One wheel in a steering servo has to turn round a fixed tower, 6.4 mm across and 4.2 mm high above the deck, and still drive a pinion that starts above it. Heights here count from the deck. An 11-tooth pinion, module 0.3, 20 degrees, shift +0.45, drives the wheel at 9 mm centres with teeth free from 1.2 to 2.85 mm; the ratio is 49:11. Below 1.2 mm on that driver's axis turns a 15.4 mm wheel; above 2.9 mm a 7.6 mm pinion, and above 6.25 mm a 14.7 mm wheel. The wheel's own pinion has a stub from 4.3 to 5.85 mm: 12 teeth of module 0.3, 20 degrees, shift +0.5, turned down to 3.93 mm. At stall the joint passes 0.12 N m and the driven teeth see 17 N. Grease is present, and 100,000 are wanted each year.

Teeth low down and a pinion high up mean a raised, hollow hub. The toothed disc has 49 teeth and is 1 mm thick, with 0.35 mm to the gears above and below it. A shift of -0.45 keeps the 9 mm centres.

The hub rises to 4.3 mm over the disc's underside. Its 6.8 mm bore is 3 mm deep and clears the tower by 0.2 mm a side. Outside it is 8.8 mm, which leaves 0.8 mm to the neighbouring pinion.

The closed end is a 1.3 mm web with a toothed hole. The stub is 0.03 mm tight there on its tips and keyed by its flanks, so torque does not depend on friction alone.

The wheel is turned from 16MnCr5 in two set-ups, broached and hobbed. Only the outer teeth are case-hardened; the hub stays soft, so pressing in the stub does not crack it.

The part in build123d (millimetres):

```python
"""Second wheel; z = 0 is the underside of its toothed disc, 1.55 above the deck."""

import math
from collections import namedtuple
from build123d import *

LEAD_IN = 0.3  # chamfer on the hub's outer top edge
Gear = namedtuple("Gear", "module teeth shift thinned")  # thinned: taken off each tooth for backlash
PRESSURE_ANGLE = 20
PINION_1, WHEEL_2 = Gear(0.3, 11, 0.45, 0.01), Gear(0.3, 49, -0.45, 0.03)
PINION_2 = Gear(0.3, 12, 0.5, 0.01)
PINION_3 = Gear(0.4, 16, 0.5, 0.01)
WHEEL_2_T = 1
PRESS = {PINION_1: 0.04, PINION_2: 0.03, PINION_3: 0.03}  # of a stub in its wheel, on the ground diameter
STUB_PLAY = {PINION_1: -PRESS[PINION_1], PINION_2: 0.02}  # across each tooth, in a toothed hole
HUB_2_D = 8.8  # the raised hub of wheel 2, hollow over the deck's tower
HUB_2_BORE = 6.8
HUB_2_H = 4.3
HUB_2_WEB = 1.3


def pitch_d(gear):
    return gear.module * gear.teeth


def tip_d(gear):
    return gear.module * (gear.teeth + 2 + 2 * gear.shift)


def root_d(gear):
    return gear.module * (gear.teeth - 2.5 + 2 * gear.shift)


def stub_d(gear):
    """A pinion's teeth are turned down to half their height where they enter its wheel."""
    return gear.module * (gear.teeth + 2 * gear.shift)


ON_BASE = (Align.CENTER, Align.CENTER, Align.MIN)


def polar(radius, angle):
    return radius * math.cos(math.radians(angle)), radius * math.sin(math.radians(angle))


def top_edges(builder):
    return builder.edges().group_by(Axis.Z)[-1]


def half_tooth(gear, radius, thinned):
    """Half the angle that an involute tooth spans at that radius."""
    involute = lambda a: math.tan(a) - a
    alpha = math.radians(PRESSURE_ANGLE)
    base = pitch_d(gear) / 2 * math.cos(alpha)
    thick = gear.module * (math.pi / 2 + 2 * gear.shift * math.tan(alpha)) - thinned
    return math.degrees(thick / pitch_d(gear) + involute(alpha) - involute(math.acos(min(base / radius, 1))))


def toothed(gear, over=None, play=0):
    """A spur gear's outline with a tooth on +x and round roots; over: the diameter to which its teeth are turned down; play: left round teeth and roots."""
    tip, root = (over or tip_d(gear)) / 2, root_d(gear) / 2 + max(play, 0)
    foot, step = root + gear.module / 4, 360 / gear.teeth
    shares = (0, 0.15, 0.35, 0.7, 1) if gear.teeth < 40 else (0, 0.5, 1)  # a strongly curved flank takes two arcs
    flank = [(r, half_tooth(gear, r, gear.thinned - play)) for r in (foot + (tip - foot) * share for share in shares)]
    rising, falling = [polar(r, -half) for r, half in flank], [polar(r, half) for r, half in flank[::-1]]
    corners = [*rising, (tip, 0), *falling, polar(root, step / 2), polar(foot, step - flank[0][1])]
    with BuildLine() as tooth:
        for k in range(0, len(corners) - 1, 2):
            ThreePointArc(*corners[k:k + 3])
    return Face(Wire([edge.rotate(Axis.Z, k * step) for k in range(gear.teeth) for edge in tooth.edges()]))


def stub_seat(gear):
    """The toothed hole in a wheel: tight on the tips of its pinion's stub, and keyed by the flanks."""
    return toothed(gear, stub_d(gear), STUB_PLAY[gear])


with BuildPart() as wheel:
    extrude(toothed(WHEEL_2), amount=WHEEL_2_T)
    Cylinder(HUB_2_D / 2, HUB_2_H, align=ON_BASE)
    chamfer(top_edges(wheel), LEAD_IN)
    Cylinder(HUB_2_BORE / 2, HUB_2_H - HUB_2_WEB, align=ON_BASE, mode=Mode.SUBTRACT)
    extrude(stub_seat(PINION_2), amount=HUB_2_H, mode=Mode.SUBTRACT)

result = wheel.part
```
